Inside a rescue vehicle's capsule, the right rear wall beside the patient's head and chest needs a lining against blows and thrown stones. Datum: x rearward from the joint at the capsule's middle, y from the centreline, z from the deck.

- The wall is 2 mm sheet. Outer section at x = 0 (y, z): (235, 23), (320, 112), (320, 260), (248, 396), (111, 472), (0, 472). At x = 835: (235, 23), (297, 88), (297, 264), (224, 401), (80, 481), (0, 481).
- The wall ends at x = 826 at its foot, 835 at its side and 767 at the roof.
- Another lining starts 3 mm ahead of the joint.
- Three M5 studs halfway up the sloping shoulder, at x = 63, 409 and 755, each with a 6.5 mm collar, 1 mm high, at its foot; their cap nuts stand on the lining with a 14 mm flange.
- A lid's seal is glued under the roof along the ridge, out to y = 6.5.
- It goes in through the open bottom, after all welding.
- Washed down; -20 to +45 °C; 150 a year.

A lining that lies on the wall costs the patient the least room, so it copies the wall's facets: five flats and four bends, in 6 mm polypropylene. The sheet is laser-cut and bent hot over a form.

It weighs about 3 kg (680 × 810 × 6 mm at 0.9 g/cm³). Six studs carry 5 N each at rest, and 50 N in a 10 g jolt. Three round holes, 8 mm wide, are in the shoulder facet. The facets below lean on the wall, and need no fixing of their own. With the shoulder's studs alone, some 325 mm of sheet above them would hang free over the patient. At a stiffness of 1300 MPa its edge would sag about 2 mm at rest, more as the plastic creeps, and over 20 mm in that jolt. The wall's designer is therefore asked for three more M5 studs like the others, 12 mm long, under the roof at y = 45, x = 63, 409 and 700, and the roof flat has three slots for them, 8 mm wide, with their end centres at y = 45 and 68. Between these studs, at most 346 mm apart, the edge sags about 0.4 mm at rest, taken as a plain strip, and 4 mm in the jolt. Round holes would not go on: the sheet slides onto the shoulder's studs at a slant, rising 0.53 mm for each millimetre outward, so while it rises the 12 mm over the roof's studs it moves 12 / 0.53 = 23 mm sideways. The nuts' 14 mm flanges span the slots.

Polypropylene grows far more than aluminium: about 3 mm over this length between 12 and 45 °C. The sheet therefore starts 3 mm behind the joint and stops 8 mm short of the wall's rear edge. Round the studs' collars the holes and slots leave only 0.75 mm of play each way along the sheet, so the outer two in the shoulder take up 1.5 mm of the 2.6 mm or so that the sheet grows between them, and the outer two under the roof 1.5 mm of 2.4 mm. Between the studs it will still bow inward a little; that is to be tried hot.

The part in CadQuery (millimetres):

```python
"""Rear shell liner. The brief's datum lies at x = 95, y = 0, z = 865 here."""

import math
import cadquery as cq

SKIN = 2
SECTIONS = [(95, 320, 1125, 1261, 1337), (930, 297, 1129, 1266, 1346)]  # x, half width, heights of chine, shoulder and roof
CAP_MID_X, CAP_REAR_X = (s[0] for s in SECTIONS)
BASE_Y = 235
BASE_Z = 888
UNDERCUT, SHOULDER, CROWN = 1.05, 0.53, 1.8  # slopes of the facets
BASE, BILGE, CHINE, NECK, EAVE, RIDGE = range(6)  # the long creases, from the base up
CAP_END = {BASE: 921, BILGE: CAP_REAR_X, CHINE: CAP_REAR_X, NECK: 905, EAVE: 862, RIDGE: 862}
LINER_T = 6
BEND_R = LINER_T  # inside the bends
ROOF_STUD_X, ROOF_STUD_Y = [CAP_MID_X + x for x in (63, 409, 700)], 45  # studs under the roof that hold the rear shell's liner up
ROOF_SLOT = math.ceil(12 / SHOULDER)  # the liner moves so far sideways while it rises over these 12 mm studs


def crease(k, x):
    """The point at x on one of the capsule's long creases."""
    a, b = SECTIONS
    w, chine, neck, roof = (u + (v - u) * (x - a[0]) / (b[0] - a[0]) for u, v in zip(a[1:], b[1:]))
    neck_y = w - SHOULDER * (neck - chine)
    y, z = [(BASE_Y, BASE_Z), (w, BASE_Z + UNDERCUT * (w - BASE_Y)), (w, chine),
            (neck_y, neck), (neck_y - CROWN * (roof - neck), roof), (0, roof)][k]
    return cq.Vector(x, y, z)


def trimmed(facet, a, b, by):
    """The facet with its side from corner a to corner b moved inward."""
    facet = list(facet)
    for k in (a, b):
        facet[k] = facet[k] + (facet[3 - k] - facet[k]).normalized() * by
    return facet


def inset(facet, a, b, by):
    """The facet with its side from corner a to corner b moved inward, measured square to that side."""
    facet = list(facet)
    way = (facet[b] - facet[a]).normalized()
    for k in (a, b):
        u = (facet[3 - k] - facet[k]).normalized()
        facet[k] = facet[k] + u * (by / u.cross(way).Length)
    return facet


def folded(facets, t, r, lift):
    """Sheet of thickness t behind a row of flat facets, bent at inner radius r; lift moves them all outward."""
    normals = [(f[3] - f[0]).cross(f[1] - f[0]).normalized() for f in facets]
    turns = [n.getAngle(m) for n, m in zip(normals, normals[1:])]
    backs = [0, *[(r + t - lift) * math.tan(turn / 2) for turn in turns], 0]

    flats = []
    for f, n, low, high in zip(facets, normals, backs, backs[1:]):
        flat = [p + n * lift for p in f]
        flats.append(inset(inset(flat, 0, 1, low), 2, 3, high))
    solids = [
        cq.Solid.extrudeLinear(cq.Wire.makePolygon(flat, close=True), [], n * -t)
        for flat, n in zip(flats, normals)
    ]

    for flat, above, n, turn in zip(flats, flats[1:], normals, turns):
        a, b = flat[3], flat[2]
        way = (b - a).normalized()
        # the bend spans only the length that both flanges share
        a, b = a + way * max((above[0] - a).dot(way), 0), b + way * min((above[1] - b).dot(way), 0)
        edge = cq.Wire.makePolygon([a, b, b - n * t, a - n * t], close=True)
        centre = a - n * (r + t)
        solids.append(cq.Solid.revolve(edge, [], math.degrees(turn), centre, centre + way))
    return solids[0].fuse(*solids[1:], tol=1e-4).clean()


start = CAP_MID_X + 3
end = {k: x - 8 for k, x in CAP_END.items()}

# The long facets between neighbouring creases, from one seam to another
facets = [
    [crease(k, start), crease(k, end[k]), crease(k + 1, end[k + 1]), crease(k + 1, start)]
    for k in range(BASE, RIDGE)
]
facets[0], facets[-1] = trimmed(facets[0], 0, 1, 12), trimmed(facets[-1], 2, 3, 8)

liner = cq.Workplane(obj=folded(facets, LINER_T, BEND_R, -SKIN))

# Holes for the liner's studs
shoulder = facets[CHINE]
out = (shoulder[3] - shoulder[0]).cross(shoulder[1] - shoulder[0]).normalized()
first, last = start + 60, (end[CHINE] + end[NECK]) / 2 - 60
for x in (first, (first + last) / 2, last):
    at = (crease(CHINE, x) + crease(NECK, x)) * 0.5 - out * SKIN
    liner = liner.cut(cq.Workplane(cq.Plane(at, normal=out)).circle(8 / 2).extrude(8, both=True))

# each stud ends up at its slot's inner end
roof_slots = (
    cq.Workplane("XY", origin=(0, 0, crease(RIDGE, CAP_MID_X).z))
    .pushPoints([(x, ROOF_STUD_Y + ROOF_SLOT / 2) for x in ROOF_STUD_X])
    .slot2D(ROOF_SLOT + 8, 8, 90)
    .extrude(20, both=True)
)

result = liner.cut(roof_slots)
```
